At the top of a truck's mast, a flat cross plate joins the uprights but bends easily up and down. It needs a front that stiffens it and carries the devices there. x is from the centreline, z from the floor, in mm.

- The cross plate's front edge is at z 1,830 to 1,843; plates at its ends stand from z 1,826 to 1,954. The uprights' outer faces are at x ±380.
- A 50.8 mm square post stands against the front at x 0, from z 1,840 up. With lidar and camera it weighs 4 kg and reaches z 2,410. Its cables enter at z 1,915.
- A radio has M5 threads at x -338 and -298, z 1,868, and its cable at x -318, z 1,890.
- A warning lamp has M5 threads at x 100 and 140, z 1,885, and its cable at x 120, z 1,907.
- Yearly need: 200.

Set upright against the cross plate's edge, this plate makes an angle section with it, and each stiffens the other in its weak direction. It is 760 x 140 mm, laser cut from 7.9 mm S355 and welded on.

It runs from z 1,820 to 1,960. That leaves 10 mm below the cross plate and 6 mm above the end plates as ledges for fillet welds. The post overlaps it by 120 mm, a long enough seam to keep a lidar some 400 mm higher from swaying on a short root.

Radio and lamp are screwed from behind through 5.5 mm holes, so their fronts stay plain. Each device has its own 18 mm cable hole, as has the post. The corners are rounded 6 mm.

CAD program (CadQuery, mm):

```python
"""Tie face, drawn lying flat: x is from the centreline, y is the height from the floor (the brief's z), and z = 0 is the back, against the cross plate."""

import cadquery as cq

T8 = 7.94
MAST_X = 380
TIE_Z = 1830
TIE_TOP = 1960
POST_WAY_Z = 1915
POST_WAY_D = 18
SPOT = (120, 1885)
RADIO = (-318, 1868)

y0 = TIE_Z - 10
screws = [(x + dx, z) for x, z in (SPOT, RADIO) for dx in (-20, 20)]
ways = [(x, z + 22) for x, z in (SPOT, RADIO)] + [(0, POST_WAY_Z)]

result = (
    cq.Workplane("XY")
    .moveTo(0, (y0 + TIE_TOP) / 2)
    .rect(2 * MAST_X, TIE_TOP - y0)
    .extrude(T8)
    .edges("|Z")
    .fillet(6)
    .faces(">Z")
    .workplane(origin=(0, 0, 0))
    .pushPoints(screws)
    .hole(5.5)
    .faces(">Z")
    .workplane(origin=(0, 0, 0))
    .pushPoints(ways)
    .hole(POST_WAY_D)
)
```
